A ribbed hose is to lie round the top of a robot's hat, in two equal halves. Please design the half; it is turned round for the other side.

Datum is the hat's axis. Each half is held on two upright 4.8 mm slit pins at x 8 mm, y +32 and -32 mm. The pins enter from below through 8 mm of height; they have a 5.9 mm collar that reaches in 0.8 mm and a barb that catches 7.1 mm up.

Inside stands a toothed wheel of 56 mm diameter. Outside, the hat's ring has eight flat sides, whose inner faces lie 36.3 mm from the axis on the square sides and 35.9 mm on the slanting ones. The hose is seen from above and all round, never from below. It carries no load except a child's grip. 100,000 a year.

Between the wheel at 28 mm and the slanting sides at 35.9 mm there are 7.9 mm. Ribs of 6.8 mm diameter fit, on a 5.4 mm core.

The curve runs through both pins and through x 31.6 mm, which gives a radius of 33.5 mm. The ribs then clear the wheel by 0.2 mm and the slanting sides by 0.3 mm. A straight hose bent into place would push on its pins, so this one is moulded on its curve, in ABS.

Nobody sees the underside, so a groove 2.6 mm wide cores the hose from below and leaves 1.5 mm over it and, at half height, about as much at each side. That avoids a thick section that would sink, and the mould needs no slides: it opens at half height.

There are 28 ribs. Each end has a round boss, 7.4 mm across and 7.8 mm high, with a 4.9 mm pin hole counterbored at both faces.

The part in FreeCAD (millimetres):

```python
"""Garland. A ribbed hose round half of the cap, with a pin hole at each end."""

import math
import FreeCAD as App
import Part
from FreeCAD import Vector

U = 8  # hole pitch
DRAFT = 0.6
SLOPE = math.tan(math.radians(DRAFT))
BEAM_H = 7.8
BEAM_W = 7.4  # beam of the pin-and-beam system
HOLE = 4.9  # pin hole of the pin-and-beam system
SINK, SINK_DEPTH = 6.2, 0.8  # counterbore of the pin-and-beam system
HAT_R = 40
CROWN_Y = HAT_R - U
GARLAND_X, GARLAND_D, GARLAND_CORE, GARLAND_RIBS = 31.6, 6.8, 5.4, 28  # two curved hoses lie round the cap
Z = Vector(0, 0, 1)


def turned(profile):
    """A solid of revolution from (radius, height) corners, with its mirror image below height 0."""
    profile = [*profile, *((r, -h) for r, h in reversed(profile) if h)]
    points = [Vector(r, 0, h) for r, h in profile]
    face = Part.Face(Part.makePolygon(points + points[:1]))
    return face.revolve(Vector(), Z, 360)


def barrel():
    """A hub with draft to both sides of its middle."""
    return turned([(BEAM_W / 2, 0), (BEAM_W / 2 - BEAM_H / 2 * SLOPE, BEAM_H / 2), (0, BEAM_H / 2)])


def pin_hole():
    """Pin hole with a counterbore at each end."""
    floor = BEAM_H / 2 - SINK_DEPTH
    return turned([(HOLE / 2, floor), (SINK / 2 - 0.02, floor), (SINK / 2, BEAM_H / 2), (0, BEAM_H / 2)])


def garland_arc():
    """The centre and the radius of the garland's curve, and half of its angle."""
    radius = ((GARLAND_X - U) ** 2 + CROWN_Y ** 2) / (2 * (GARLAND_X - U))
    return Vector(GARLAND_X - radius, 0, 0), radius, math.degrees(math.asin(CROWN_Y / radius))


def garland_groove():
    centre, radius, angle = garland_arc()
    end = angle - 11

    def outline(w, z):
        """A curved slot at height z; w: half of its width."""
        def at(r, turn, along=0):
            return centre + App.Rotation(Z, turn).multVec(Vector(r, along, z))

        inner, outer = radius - w, radius + w
        return Part.Wire([
            Part.Arc(at(outer, -end), at(outer, 0), at(outer, end)).toShape(),
            Part.Arc(at(outer, end), at(radius, end, w), at(inner, end)).toShape(),
            Part.Arc(at(inner, end), at(inner, 0), at(inner, -end)).toShape(),
            Part.Arc(at(inner, -end), at(radius, -end, -w), at(outer, -end)).toShape(),
        ])

    height = U / 2 + 1.2
    top = 2.6 / 2 - height * math.tan(math.radians(2))
    return Part.makeLoft([outline(2.6 / 2, -U / 2), outline(top, height - U / 2)], True, True)


# It is moulded on its curve and open underneath
centre, radius, angle = garland_arc()
rib = turned([(GARLAND_D / 2, 0.3), (GARLAND_CORE / 2 - 0.3, 0.95), (0, 1)])
rib.rotate(Vector(), Vector(1, 0, 0), 90)
rib.translate(Vector(GARLAND_X, 0, 0))
step = 2 * (angle - 9) / (GARLAND_RIBS - 1)
ribs = [rib.rotated(centre, Z, 9 - angle + i * step) for i in range(GARLAND_RIBS)]

section = Part.Face(Part.Wire(Part.makeCircle(GARLAND_CORE / 2, Vector(GARLAND_X, 0, 0), Vector(0, 1, 0))))
hose = section.rotated(centre, Z, -angle).revolve(centre, Z, 2 * angle)

ends = [Vector(U, CROWN_Y, 0), Vector(U, -CROWN_Y, 0)]
garland = hose.multiFuse(ribs + [barrel().translated(p) for p in ends])
garland = garland.cut([pin_hole().translated(p) for p in ends])
garland = garland.cut(garland_groove())

result = garland.removeSplitter()
Part.show(result)
```
